This part plugs a distillation adapter into its flask and carries everything above it.

Take the lower tip as zero. The flask neck is a 19/22 socket to ASTM E676: 16.6 mm at the tip, 18.8 mm at 22 mm up, taper 1:10 on the diameter. At 26 mm your part meets the adapter's tube, which is 16 mm outside with an 11 mm bore and expands 3.3 millionths per kelvin. A size 19 joint clip must be able to hold the joint shut from above; no sizes are published, so try a sample.

An 8 mm stirrer shaft runs through the middle. The worst load is 40 N downwards, acting 50 mm off the axis. The joint must hold full vacuum with a film of grease, and meets solvent vapour and acid up to 200 C. Quantity: 2,000 a year.

The seat has to fit any maker's flask, and hot-formed glass scatters too much for that. So I tool heavy borosilicate 3.3 tube over a mandrel, fuse it to the adapter's tube, whose expansion it matches, and grind the taper last.

The 11 mm bore runs straight through, level with the tube above, and gives the shaft 1.5 mm a side. It leaves a wall of 2.8 mm just above the tip bevel and 3.9 mm at the wide end.

Above the taper the outside drops from 18.8 to 16 mm. That 1.4 mm ledge gives the clip a hold, which a sample must confirm, and lets the grinding wheel run out. It is also where bending peaks: 40 N x 50 mm over 312 mm³ is 6.4 MPa in the neck. A 4 mm root radius, nearly all that the ledge has room for, spreads it. I still expect about 8 MPa locally, so a load test must prove it.

The part in build123d (millimetres):

```python
"""Cone. 19/22 cone, ground outside, with a shoulder for a joint clip."""

from build123d import *

JOINT_D = 18.8
JOINT_L = 22
TAPER = 1 / 10  # on the diameter
JOINT_SMALL_D = JOINT_D - TAPER * JOINT_L
CONE_L = 26  # seal to the adapter's tube, above the shoulder's root
SHOULDER_Z, SHOULDER_R = 22.5, 0.8
SHANK_Z, SHANK_R = 24, 4
TIP_BEVEL = 0.5
NECK_D, NECK_WALL = 16, 2.5  # 6 MPa in bending under 40 N acting 50 mm off the axis
CONE_BORE = NECK_D - 2 * NECK_WALL  # open right through
CONE_TAPER = [(JOINT_SMALL_D / 2 - TIP_BEVEL, 0), ((JOINT_SMALL_D + TAPER * TIP_BEVEL) / 2, TIP_BEVEL), (JOINT_D / 2, JOINT_L)]
CONE_SHOULDER = [(JOINT_D / 2, SHOULDER_Z, SHOULDER_R), (NECK_D / 2, SHANK_Z, SHANK_R), (NECK_D / 2, CONE_L)]
CONE_INSIDE = [(CONE_BORE / 2, 0), (CONE_BORE / 2, CONE_L)]


def half_section(outside, inside):
    """The face between two outlines, upright in the XZ plane, with its corners rounded."""
    corners = outside + inside[::-1]
    with BuildSketch() as section:
        with BuildLine():
            Polyline([corner[:2] for corner in corners], close=True)
        make_face()
        for r, z, radius in (corner for corner in corners if len(corner) == 3):
            fillet(section.vertices().sort_by_distance((r, z, 0))[0], radius)
    return Plane.XZ * section.sketch


with BuildPart() as cone:
    revolve(half_section(CONE_TAPER + CONE_SHOULDER, CONE_INSIDE), Axis.Z)

result = cone.part
```
